- Holds the inner end of a quadcopter's arm in the centre frame. Each arm passes through two clamps, centred 33 mm apart.
- Datum: the arm's axis. The arm is a round aluminium tube, 27.9 mm outside.
- The clamp stands between two flat plates. The lower plate's top is 36 mm below the axis, the upper plate's underside 18 mm above it.
- The arm is pushed in after the frame is closed. The clamp is then tightened from below, through the lower plate.
- At the inner clamp, an M3 screw from above must reach a hole in the top of the tube, to set the arm's angle. One design serves both places.
- Rotor thrust of 40 N at the arm's end loads a clamp with up to 436 N, up or down.
- Damp air inside a body; steady vibration.
- 1,600 a year.

The plates fix the height at 54 mm. I mill the clamp from 6061-T6 flat bar, 8 mm thick and 42 mm wide, with a 28 mm bore that lets the tube slide in.

One side is slit by 3 mm. An M3 screw from below passes the lower half freely and threads into the upper half. If it shares 436 N equally with the closed side, it carries 218 N, or 218 / 5.03 = 43 MPa.

The fixing threads, top and bottom, are on the closed side, so the upper plate does not stop the slit from closing. Two 3 mm dowel holes in the foot, 8 mm either side of centre, line the clamp up on the lower plate.

A 28 x 14 mm window below the bore takes out idle metal and leaves a 3.5 mm bridge under the tube. The tapped hole on top is for the angle-setting screw; the outer clamps simply leave it empty.

The part in build123d (millimetres):

```python
"""Arm clamp. A slit clamp that stands between the plates, its bore along z"""

import math
from build123d import *

ARM_Z = 350
DOWEL_D, DOWEL_L = 3, 6  # ISO 2338
DOWEL_TIGHT = DOWEL_D - 0.03
DECK_TOP = 314
UPPER_Z = 368
CLAMP_T, CLAMP_W, CLAMP_SCREW, CLAMP_SLIT, CLAMP_BORE = 8, 42, 17.5, 3, 28
CLAMP_WINDOW, CLAMP_DOWEL = (28, 14, -24.5), 8  # width, height and centre; two dowels line each clamp up on the lower plate
UP = (Align.CENTER, Align.CENTER, Align.MIN)
CUT = Mode.SUBTRACT


def outline(points):
    with BuildSketch(mode=Mode.PRIVATE) as sketch:
        Polygon(*points, align=None)
    return sketch.sketch


CLAMP_FOOT, CLAMP_HEAD = DECK_TOP - ARM_Z, UPPER_Z - ARM_Z
CLAMP_THREAD = 9


def clamp_blank():
    with BuildSketch(mode=Mode.PRIVATE) as blank, Locations((0, (CLAMP_FOOT + CLAMP_HEAD) / 2)):
        RectangleRounded(CLAMP_W, CLAMP_HEAD - CLAMP_FOOT, 1)
    return blank.sketch


def clamp_window():
    with BuildSketch(mode=Mode.PRIVATE) as window, Locations((0, CLAMP_WINDOW[2])):
        RectangleRounded(*CLAMP_WINDOW[:2], 4.5)
    return window.sketch


PITCH = {2.5: 0.45, 3: 0.5, 4: 0.7}
POINT = 1 / math.tan(math.radians(59))  # height of a drill's point over its radius


def tapped(d, depth):
    """A blind tapped hole along +z: the thread, two pitches of pilot and the drill's point."""
    r, end = (d - PITCH[d]) / 2, depth + 2 * PITCH[d]
    return Solid.revolve((Plane.XZ * outline([(0, 0), (d / 2, 0), (d / 2, depth), (r, depth), (r, end), (0, end + r * POINT)])).face(), 360, Axis.Z)


with BuildPart() as clamp:
    with BuildSketch():
        add(clamp_blank())
        add(clamp_window(), mode=CUT)
        Circle(CLAMP_BORE / 2, mode=CUT)
        with Locations((CLAMP_W / 2, 0)):
            Rectangle(CLAMP_W / 2, CLAMP_SLIT, mode=CUT)
    extrude(amount=CLAMP_T / 2, both=True)
    with Locations(Plane((0, CLAMP_FOOT, 0), x_dir=(1, 0, 0), z_dir=(0, 1, 0))):
        with Locations((CLAMP_SCREW, 0)):
            Cylinder(1.75, -CLAMP_FOOT, align=UP, mode=CUT)
        with Locations((-CLAMP_DOWEL, 0), (CLAMP_DOWEL, 0)):
            Cylinder(DOWEL_TIGHT / 2, DOWEL_L, align=UP, mode=CUT)
        with Locations((-CLAMP_SCREW, 0)):
            add(tapped(3, CLAMP_THREAD), mode=CUT)
    with Locations(Plane((0, CLAMP_HEAD, 0), x_dir=(1, 0, 0), z_dir=(0, -1, 0))):
        with Locations((CLAMP_SCREW, 0), (0, 0)):
            Cylinder(1.5, CLAMP_HEAD, align=UP, mode=CUT)
        with Locations((-CLAMP_SCREW, 0)):
            add(tapped(3, CLAMP_THREAD), mode=CUT)

result = clamp.part
```
